An underwater vehicle of 4 kg lands on two skids. Design one that serves on either side; 600 a year.

The skid bolts to two metal tabs, 28 mm wide, which lean outward by 12° toward the ground. Work in the plane of the tabs, from the point midway between them at the height of the bolts. The tabs are centred 82 mm fore and aft, each with two M4 bolts 14 mm apart. The ground is 35 mm below, measured down the slope. Side pods limit the top to 48 mm above.

At least 150 mm should rest on the ground. The ends must ride over stones and nets. A 21 mm pipe is tied along the outside, with straps that pass round the skid's lower edge 127 mm to one end and 115 mm to the other. Users also like to tie lines to the tips.

A hard landing puts 120 N on one skid. It should weigh next to nothing in water.

HDPE is slightly lighter than water, slides over stones and does not corrode. I rout the skid from 9.53 mm sheet; it is flat and symmetrical end to end, so one shape fits both sides.

The outline is a pointed oval, 80 mm high and about 296 mm long. Its lower edge is straight for 166 mm, and the ends curve up to blunt tips with an 8 mm radius, which ride over obstacles.

Three windows leave an 11 mm rail all round and two uprights 28 mm wide, as wide as the tabs. The end windows also let the pipe's straps through. The longest free rail is 136 mm. With 120 N in its middle and fixed ends it sees 120 × 136/8 over 192 mm³, or 11 MPa, under half of HDPE's yield.

Each upright has two 4.5 mm bolt holes. A 4 mm hole in each solid tip takes a line. Window corners have a 3.5 mm radius.

The model, in build123d:

```python
"""Skid. The origin is the middle of the oval, 5 mm above the bolts; y points up the slope."""

from math import sqrt
from build123d import *

SKID_T = 9.53
SKID_L, SKID_H, SKID_NOSE, SKID_TIP_R, RAIL_W = 298, 80, 66, 8, 11
WINDOW_END, WINDOW_R, UPRIGHT_AT, UPRIGHT_W, TIP_HOLE_AT, TIP_HOLE_D = 131, 3.5, 82, 28, 140, 4
SKID_SCREW_PITCH, SKID_SCREW_UP = 14, -5


def corners_at(sketch, *places):
    return [sketch.vertices().sort_by_distance(tuple(p))[0] for p in places]


def skid_loop(inset):
    """The pointed oval of a skid, this far inside its edge."""
    r, flat = (SKID_NOSE ** 2 + (SKID_H / 2) ** 2) / SKID_H, SKID_L / 2 - SKID_NOSE
    half, tip = SKID_H / 2 - inset, flat + sqrt((r - inset) ** 2 - (r - SKID_H / 2) ** 2)
    with BuildSketch() as loop:
        with BuildLine():
            for side in (-1, 1):
                RadiusArc((-side * tip, 0), (-side * flat, side * half), r - inset)
                Line((-side * flat, side * half), (side * flat, side * half))
                RadiusArc((side * flat, side * half), (side * tip, 0), r - inset)
        make_face()
    return loop.sketch


def skid_outline():
    with BuildSketch() as windows:
        add(skid_loop(RAIL_W))
        Rectangle(2 * WINDOW_END, SKID_H, mode=Mode.INTERSECT)
        with GridLocations(2 * UPRIGHT_AT, 0, 2, 1):
            Rectangle(UPRIGHT_W, SKID_H, mode=Mode.SUBTRACT)
        fillet(windows.vertices(), WINDOW_R)
    with BuildSketch() as outline:
        add(skid_loop(0))
        fillet(corners_at(outline, (-SKID_L, 0), (SKID_L, 0)), SKID_TIP_R)
        add(windows.sketch, mode=Mode.SUBTRACT)
    return outline.sketch


SKID_SCREWS = [(at + step, SKID_SCREW_UP) for at in (-UPRIGHT_AT, UPRIGHT_AT) for step in (-SKID_SCREW_PITCH / 2, SKID_SCREW_PITCH / 2)]

with BuildPart() as skid:
    extrude(skid_outline(), SKID_T / 2, both=True)
    with Locations(*SKID_SCREWS):
        Hole(4.5 / 2)
    with GridLocations(2 * TIP_HOLE_AT, 0, 2, 1):
        Hole(TIP_HOLE_D / 2)

result = skid.part
```
